A toy robot arm stands on two thin upright plates, and this piece ties them together part of the way up. The plates are 3 mm thick, with 20.8 mm between them. From the turning axis, their front edges are upright, 12 mm ahead; their rear edges slant from 14 mm behind at a height of 3 mm to 2 mm behind at 123 mm. If the arm is blocked while it turns, about 0.6 N m tries to twist the pair. A cylinder mount moves between the plates from 55 mm up. Children fit the piece from above, before the arm goes on, and must be able to take it off again without tools. We need 20,000 a year.

The column gets narrower upwards by 1 mm in 10, and I use that as the fastening. A flat plate with two slots goes down over the sides until it wedges. So gentle a slope holds by friction, and a push from below frees it.

The slots are 3 mm wide and 21.7 mm long. The column is that deep about 46 mm up, which leaves room below the moving mount. A slot 0.1 mm too long would sit only 1 mm lower, so cutting errors do no harm.

Laser-cut 3 mm plywood gives the slots the square ends that bear on the plates' edges. The outline is 27.8 x 36 mm: 3 mm of wood in front of and behind each slot, and 4.6 mm outside it. Each side is then enclosed all round, and the twist can't make the pair splay or lean apart at this height.

The part in build123d (millimetres):

```python
"""Column brace. Goes down the taper of the column until it wedges."""

from build123d import *

PLY = 3
TAB_GRIP = 0.1  # a closed slot is as wide as the sheet, and this much shorter than its tab
END_PLAY = 0.2  # along a pivot
COLUMN_FRONT, COLUMN_REAR, COLUMN_TOP_R = 12, -14, 7
COLUMN_H = 123
BRACE_H, BRACE_W, BRACE_RIM = 45, 36, 3
CRADLE_GAP = 14
FORE_GAP = CRADLE_GAP + 2 * (PLY + END_PLAY)  # between forearm bars
COLUMN_GAP = FORE_GAP + 2 * END_PLAY  # between column sides


def column_rear(height):
    """The slanted rear edge of a column side at that height."""
    return COLUMN_REAR + (COLUMN_FRONT - 2 * COLUMN_TOP_R - COLUMN_REAR) * (height - PLY) / (COLUMN_H - PLY)


rear = column_rear(BRACE_H)
with BuildPart() as brace:
    with BuildSketch():
        with Locations(((COLUMN_FRONT + rear) / 2, 0)):
            Rectangle(COLUMN_FRONT - rear + 2 * BRACE_RIM, BRACE_W)
            with GridLocations(0, COLUMN_GAP + PLY, 1, 2):
                Rectangle(COLUMN_FRONT - rear - TAB_GRIP, PLY, mode=Mode.SUBTRACT)
    extrude(amount=PLY)

result = brace.part
```
